Two cable bundles enter the hollow base of a robot and then twist as its waist turns. A bracket must hold them still before the twisting part begins, and connect their screens to the base.

Datum: the waist axis and the flat ceiling it hangs from; x points backward.
- Two M5 threads in the ceiling at x 50, y ±7.
- A tube flange of 78 mm diameter surrounds the axis. Screw heads beside the bracket leave 28 mm free on each side of y 0 near the ceiling.
- The bundles run along x, 94 mm below the ceiling at y ±21, and are 12 mm thick.
- Each is held at about x 97 by a saddle clamp with a 40 × 12 mm foot and two M4 screws 30 mm apart across the bundle.
- Load: cable twist and tugging only. The bracket must conduct.
- 800 per year, indoors.

The bracket has to drop 88 mm and reach backward, so I fold it from one strip of 4 mm S235. The thickness gives the M4 clamp screws nearly six turns of thread, without nuts that nobody could hold inside the base.

The strip is 28 mm wide and starts at x 42, 3 mm clear of the tube's flange. It runs back to x 76, turns down, and turns back again to x 106. Both bends have a 4 mm inner radius. Its lower end widens to a head of 82 × 18 mm, which carries the two 40 mm clamps side by side with a 2 mm gap.

The blank is laser-cut and folded twice. The holes are drilled and tapped in a jig afterwards, so bending scatter does not shift them. Black zinc plating conducts the screens' current, which paint would block.

The model, in CadQuery:

```python
"""Base stay. Holds power and signal bundles apart below the waist, and bonds their screens to the base.

Z = 0 is the ceiling. X points forward here, against the brief's x, so the stay lies at negative X.
"""

import cadquery as cq


def pair(apart):
    return [(-apart / 2, 0), (apart / 2, 0)]


CLEAR = {3: 3.4, 4: 4.5, 5: 5.5, 6: 6.6, 8: 9, 10: 11, 12: 13.5, 14: 15.5}  # ISO 273
STAY_WIDE, STAY_T, STAY_HEAD, STAY_AT = 28, 4, 18, [(0, -7), (0, 7)]  # the stay ends in a wider head for its clamps
BASE_STAY, BASE_CLAMPS_APART = (50, 76, 86, 106), 42  # from the axis to its screws and its leg; drop; end of its head
BRANCH = 12
SCREEN_SADDLE = (BRANCH, 40, 30, 4)


def folded(start, leg, drop, end, thick):
    """The section of a strip that is folded along its middle line; the inner radius is one thickness."""
    back, front = leg - thick / 2, leg + thick / 2
    top, bottom = -drop + thick / 2, -drop - thick / 2
    inner, outer = thick, 2 * thick
    return (
        cq.Workplane("XZ")
        .moveTo(start, 0)
        .lineTo(back + outer, 0)
        .tangentArcPoint((back, -outer), relative=False)
        .lineTo(back, top + inner)
        .tangentArcPoint((back - inner, top), relative=False)
        .lineTo(end, top)
        .lineTo(end, bottom)
        .lineTo(front - outer, bottom)
        .tangentArcPoint((front, bottom + outer), relative=False)
        .lineTo(front, -thick - inner)
        .tangentArcPoint((front + inner, -thick), relative=False)
        .lineTo(start, -thick)
        .close()
    )


BASE_HEAD = cq.Plane(origin=(STAY_HEAD / 2 - BASE_STAY[3], 0, -BASE_STAY[2] - STAY_T / 2))
BASE_HEAD_WIDE = BASE_CLAMPS_APART + SCREEN_SADDLE[1]

*_, apart, screw = SCREEN_SADDLE
clamp_threads = [(0, side * BASE_CLAMPS_APART / 2 + y) for side in (1, -1) for y, _ in pair(apart)]

stay = folded(8 - BASE_STAY[0], -BASE_STAY[1], BASE_STAY[2], -BASE_STAY[3], STAY_T).extrude(STAY_WIDE / 2, both=True)
head = (
    cq.Workplane(BASE_HEAD)
    .rect(STAY_HEAD, BASE_HEAD_WIDE)
    .extrude(STAY_T)
    .edges("|Z")
    .fillet(3)
)
clamp_holes = cq.Workplane(BASE_HEAD).pushPoints(clamp_threads).circle(screw / 2).extrude(STAY_T)
stay_holes = (
    cq.Workplane("XY", origin=(-BASE_STAY[0], 0, 0))
    .pushPoints(STAY_AT)
    .circle(CLEAR[5] / 2)
    .extrude(-STAY_T)
)

result = stay.union(head).cut(clamp_holes).cut(stay_holes)
```
